A standing elbow feeds tap water, up to 7 bar, into the turning brass stem of a hose reel. Distances run along the stem from the elbow's inner end, 3 mm clear of a bearing block. The stem is 21.8 mm across up to 16, 19.8 up to 31.6, then 15. It carries O-rings 18 x 2.5 at 4.5 and 16 x 2.5 at 27.5, in grooves 18 and 16 mm across, with a water channel between 8 and 24. A shim 21 mm across, at 35, keeps the elbow on. The supply hose has a 3/4-11.5 garden hose nut and flat washer, and arrives sideways, 9 degrees below level, at 16. Straight below the stem the block has a slot 13 mm wide and 23 deep, 20 to 27.8 mm from the axis, to stop rotation against 1.2 Nm. Sun and rain; 30,000 a year; low cost matters.

Low cost at this volume points to a moulding, and black UV-stabilised acetal is stiff and slides well on the shim. Walls are about 3 to 4 mm: at 7 bar the 22 mm bore sees only 2.6 MPa.

The bore is 22 mm at the first O-ring and 20 at the second, which squeezes both by 20%. The smaller ring, 21 mm across when free, passes the inlet's opening without touching it. A flared mouth eases the larger one in.

A 3 mm lip runs between the stem's shoulder and the shim with 0.4 mm of play. The branch ends in a flat seat for the hose's washer, and its thread is cut after moulding.

A lug 12 mm wide and 4 thick reaches 7 mm into the block's slot, with 0.5 mm of play a side, so the seals can't drag the elbow round.

The part in FreeCAD (millimetres):

```python
"""Elbow. Z runs along the stem from the elbow's inner end, the branch points along -Y, and straight down is +X turned 9 degrees toward -Y."""

import math

import FreeCAD as App
import Part
from FreeCAD import Vector

BORE_D = 22
GHT_D = 26.9
GHT_L = 14
GHT_RELIEF = 4
GHT_ROOT = 23.5
WATER_D = 12.5
SMALL_BORE, GLAND_L, LEAD_IN = 20, 32, 2  # the elbow's bore steps down, so that the small O-ring passes the port untouched
WAIST_L = 16
PORT_D = 11
TIP_D = 15
LIP_T = 3
LIP_PLAY = 0.4
ELBOW_D = 28
ELBOW_POSE = 9
BRANCH_L, BRANCH_BORE = 32, 18  # the leader hose screws onto it; its thread is cut, not moulded
LUG_R = 24
LUG_W = 12
LUG_T = 4
LUG_L = 10
DRAFT, EDGE = 0.7, 1
ELBOW_L = GLAND_L + LIP_T
GLAND = [(BORE_D / 2 + 0.4 * LEAD_IN, 0), (BORE_D / 2, LEAD_IN), (BORE_D / 2, (GLAND_L + WAIST_L) / 2 - LEAD_IN), (SMALL_BORE / 2, (GLAND_L + WAIST_L) / 2),
         (SMALL_BORE / 2, GLAND_L), ((TIP_D + LIP_PLAY) / 2, GLAND_L), ((TIP_D + LIP_PLAY) / 2, ELBOW_L), (0, ELBOW_L)]
BRANCH_WAY = [(PORT_D / 2, 0), (WATER_D / 2, ELBOW_D / 2), (BRANCH_BORE / 2 - 0.3, ELBOW_D / 2 + EDGE), (BRANCH_BORE / 2, BRANCH_L), (0, BRANCH_L)]
BRANCH = App.Placement(Vector(0, 0, GLAND_L / 2), App.Rotation(Vector(1, 0, 0), 90))  # square to the stem


def turned(points, placement=App.Placement()):
    """A closed outline of (r, z), revolved about the placement's local z axis."""
    outline = Part.makePolygon([Vector(r, 0, z) for r, z in points + points[:1]])
    solid = Part.Face(outline).revolve(Vector(0, 0, 0), Vector(0, 0, 1), 360)
    solid.Placement = placement
    return solid


def hose_thread(z):
    """A male 3/4-11.5 garden hose thread from a shoulder at z, with its relief."""
    return [(GHT_ROOT / 2, z), (GHT_ROOT / 2, z + GHT_RELIEF), (GHT_D / 2, z + GHT_RELIEF), (GHT_D / 2, z + GHT_L - 1.5 * EDGE), (GHT_D / 2 - 1.5 * EDGE, z + GHT_L), (0, z + GHT_L)]


def lug_outline(start, end, z, radius):
    """A rounded rectangle at z, drawn at the given radius around the lug's corner centres."""
    x1, x2, y = start + EDGE, end - EDGE, LUG_W / 2 - EDGE
    arcs = [
        Part.makeCircle(radius, Vector(cx, cy, z), Vector(0, 0, 1), angle, angle + 90)
        for cx, cy, angle in ((x2, y, 0), (x1, y, 90), (x1, -y, 180), (x2, -y, 270))
    ]
    edges = []
    for arc, following in zip(arcs, arcs[1:] + arcs[:1]):
        edges += [arc, Part.makeLine(arc.Vertexes[-1].Point, following.Vertexes[0].Point)]
    return Part.Wire(edges)


steps = []
for start, length in ((0, LUG_T), (LUG_R - LUG_T / 2, LUG_T + LUG_L)):
    end = LUG_R + LUG_T / 2
    inset = (length + EDGE) * math.tan(math.radians(DRAFT))
    top = lug_outline(start, end, LUG_T + EDGE, EDGE)
    bottom = lug_outline(start, end, LUG_T - length, EDGE - inset)
    steps.append(Part.makeLoft([bottom, top], True, True))
lug = steps[0].fuse(steps[1]).removeSplitter()
lug.rotate(Vector(0, 0, 0), Vector(0, 0, 1), -ELBOW_POSE)

# the lug's top slopes down outwards
above = Part.makeBox(4 * LUG_R, 4 * LUG_R, 2 * LUG_T, Vector(-2 * LUG_R, -2 * LUG_R, 0))
above.Placement = App.Placement(Vector(LUG_R, 0, LUG_T), App.Rotation(Vector(0, 1, 0), 2 * DRAFT))
lug = lug.cut(above)

branch = turned([(0, 0), (GHT_ROOT / 2, 0), *hose_thread(BRANCH_L - GHT_L)[1:]], BRANCH)
waterway = turned([(0, 0), *BRANCH_WAY], BRANCH)

elbow = Part.makeCylinder(ELBOW_D / 2, ELBOW_L)
rim = [edge for edge in elbow.Edges if edge.BoundBox.ZMin > ELBOW_L - EDGE]
elbow = elbow.makeFillet(EDGE, rim)
elbow = elbow.fuse(branch).fuse(lug).removeSplitter()
elbow = elbow.cut(turned([(0, 0), *GLAND])).cut(waterway)

result = elbow.removeSplitter()
Part.show(result)
```
